Between a turning gland nut and a soft rubber seal, something has to pass on the push, about 1.1 kN at full torque, without twisting the rubber. The seal's rear face is the datum: the ring meets it inside a housing bore that widens from 57.7 mm there to 58 mm at the housing's end, 10 mm behind, and the nut's flat shoulder stands 14 mm behind and moves up to 4 mm forward. Cables up to 34.5 mm pass through the middle, and 20,000 rings are needed a year.

The ring has to slide against the nut while the rubber holds it still, so it is a separate piece in plain PA6, moulded open and shut.

A solid ring 14 mm long would be a thick lump that sinks as it cools. I make an L-section instead: a flat face 2.5 mm thick against the rubber, and a skirt of about the same wall running back to the nut. The skirt's end has some 395 mm², so 1.1 kN gives 2.8 MPa.

The face has a 37 mm hole, 2.5 mm over the thickest cable, and covers the rubber outside that. Its outside is 56.6 mm at the front and 57 mm at the back, which leaves about half a millimetre to the bore: free to slide, but little room for rubber to creep past. The inner corner between face and skirt is rounded 1.25 mm, because the push turns there.

The part in CadQuery (millimetres):

```python
"""Thrust ring. The seal's rear face lies at z = -127, and the nut is toward -z."""

import cadquery as cq

PLAY = 0.2
SEAT_R = 28.7
NUT_BACK_Z = -144
NUT_WALL = 3
CABLE_HOLE_R = 18.5
THRUST_Z = -127
SHOULDER_Z = NUT_BACK_Z + NUT_WALL


def turned(*points):
    """An outline of (r, z) points, revolved about z."""
    return cq.Workplane("XZ").polyline(points).close().revolve(360, (0, 0, 0), (0, 1, 0))


r, wall = SEAT_R - PLAY, 2.5
ring = (
    turned(
        (CABLE_HOLE_R, THRUST_Z),
        (r - PLAY, THRUST_Z),
        (r, SHOULDER_Z),
        (r - wall + PLAY, SHOULDER_Z),
        (r - wall, THRUST_Z - wall),
        (CABLE_HOLE_R + 0.1, THRUST_Z - wall),
    )
    .edges("%CIRCLE")
    .filter(lambda e: abs(e.radius() - (r - wall)) < 0.01)
    .fillet(wall / 2)
)

result = ring
```
